Each eye of the robot's two levelling rods turns on a pair of matched angular-contact bearings 7004 (20 × 42 × 12). The pair has the right light preload only if inner and outer rings stand equally far apart. The outer rings rest on both sides of a lip in the rod, nominally 4 mm wide with a 36 mm bore, whose width varies from rod to rod.

Design the part between the inner rings. The pin is 19.985 mm there, and the bearings seat against its 26 mm shoulder. A slotted nut M20 × 1 clamps the stack with about 10 kN. The rod's own load passes through the bearings and not through you. Four eyes a robot make 1,600 a year.

Preload depends on one size, the width, and that has to follow the lip of each rod. So this is a plain ring, turned from C45 tube and then ground on its faces to the measured width, nominally 4 mm. The nut can then be tightened on a solid stack without loading the balls further.

The bore is 20.2 mm, which slides over the pin by hand; the bearings do the centring. The outside is 27 mm. With its 0.5 mm chamfer the face bears out to 26 mm, about as far as the pin's shoulder, and the ring stays 4.5 mm clear of the lip, which turns round it.

The bearing area is π/4 × (26² − 21.2²) = 178 mm², so 10 kN gives 56 MPa and the ring does not settle. It is blackened.

The model, in build123d:

```python
"""Rod spacer."""

from functools import cache
from typing import NamedTuple
from build123d import *

PIPE = 9.73  # ISO 7-1 pipe thread 1/8
PITCH = {3: 0.5, 4: 0.7, 5: 0.8, 6: 1, 8: 1.25, PIPE: 0.907, 10: 1.5, 12: 1.75}
LEAD_IN = 0.5
ROD_LIP = 4
ROCKER_SLEEVE = 5


class Turned(NamedTuple):
    outside: list
    inside: list = []
    groove: tuple = ()  # diameter, from, to
    thread: tuple = ()  # diameter, pitch, from, to


def stepped(start, *steps, bore=False):
    """A flank through (diameter, up to z) steps, with a lead-in on every edge that stands out."""
    way, flank = 2 * LEAD_IN * (1 if bore else -1), []
    for k, (d, end) in enumerate(steps):
        opens, closes = (d > 0 and (not 0 <= n < len(steps) or (steps[n][0] - d) * way > 1.5) for n in (k - 1, k + 1))
        flank += [(d + way, start), (d, start + LEAD_IN)] if opens else [(d, start)]
        flank += [(d, end - LEAD_IN), (d + way, end)] if closes else [(d, end)]
        start = end
    return flank


ROD_SPACER, ROCKER_SPACER = (Turned(stepped(0, (d, width)), stepped(0, (bore, width), bore=True)) for bore, d, width in ((20.2, 27, ROD_LIP), (30.2, 38, ROCKER_SLEEVE)))


def outline(points):
    """A polygon through (x, y), or (x, y, r) where the corner is rounded."""
    with BuildSketch(mode=Mode.PRIVATE) as sketch:
        with BuildLine():
            Polyline(*[p[:2] for p in points], close=True)
        make_face()
        for x, y, r in (p for p in points if len(p) == 3):
            fillet(sketch.vertices().sort_by_distance((x, y, 0))[0], r)
    return sketch.face()


def turned(profile, on=Plane.XY, mode=Mode.ADD):
    """Revolves a closed profile of (r, z) about the normal of a plane."""
    return revolve(on.location * Plane.XZ.location * outline(profile), Axis(on.origin, on.z_dir), mode=mode)


def solid_of(flank, on=Plane.XY, mode=Mode.ADD):
    """Revolves a flank of (r, z), closed to the axis at both ends."""
    return turned([(0, flank[0][1]), *flank, (0, flank[-1][1])], on, mode)


def ring(bore, d, z0, z1, on=Plane.XY, mode=Mode.ADD):
    return turned([(bore / 2, z0), (d / 2, z0), (d / 2, z1), (bore / 2, z1)], on, mode)


def hole_flank(h):
    r, beyond = h.d / 2, 0.6 * h.through
    if h.kind == "tap" and not h.through:
        core = r - PITCH[h.d] / 2
        bottom = [(core, -h.way), (0.4, -h.way - 0.6 * (core - 0.4))] if h.way else [(core, -h.depth - 2 * PITCH[h.d])]
        return [(r, 0), (r, -h.depth), (core, -h.depth), *bottom]
    if h.kind == "bore":
        return [(r + LEAD_IN, 0), (r, -LEAD_IN), (r, -h.depth - beyond)]
    if h.kind == "countersink":
        return [(h.sunk[0] / 2, 0), (r, r - h.sunk[0] / 2), (r, -h.depth - beyond)]
    if h.sunk[1]:
        return [(h.sunk[0] / 2, 0), (h.sunk[0] / 2, -h.sunk[1]), (r, -h.sunk[1]), (r, -h.depth - beyond)]
    return [(r, 0), (r, -h.depth - beyond)]


def drill(*groups):
    cutters = []
    for h in groups:
        cutter = solid_of(hole_flank(h), mode=Mode.PRIVATE)
        cutters += [h.face.location * Pos(*p) * cutter for p in h.points]
    add(cutters, mode=Mode.SUBTRACT)


def turn(shape, *holes):
    """Adds a turned body with its groove and holes."""
    inside = shape.inside or [(0, shape.outside[0][1]), (0, shape.outside[-1][1])]
    turned([(d / 2, z) for d, z in shape.outside + inside[::-1]])
    if shape.groove:
        ring(shape.groove[0], shape.groove[0] + 5, *shape.groove[1:], mode=Mode.SUBTRACT)
    if holes:
        drill(*holes)


@cache
def make_rod_spacer():
    with BuildPart() as spacer:
        turn(ROD_SPACER)
    return spacer.part


result = make_rod_spacer()
```
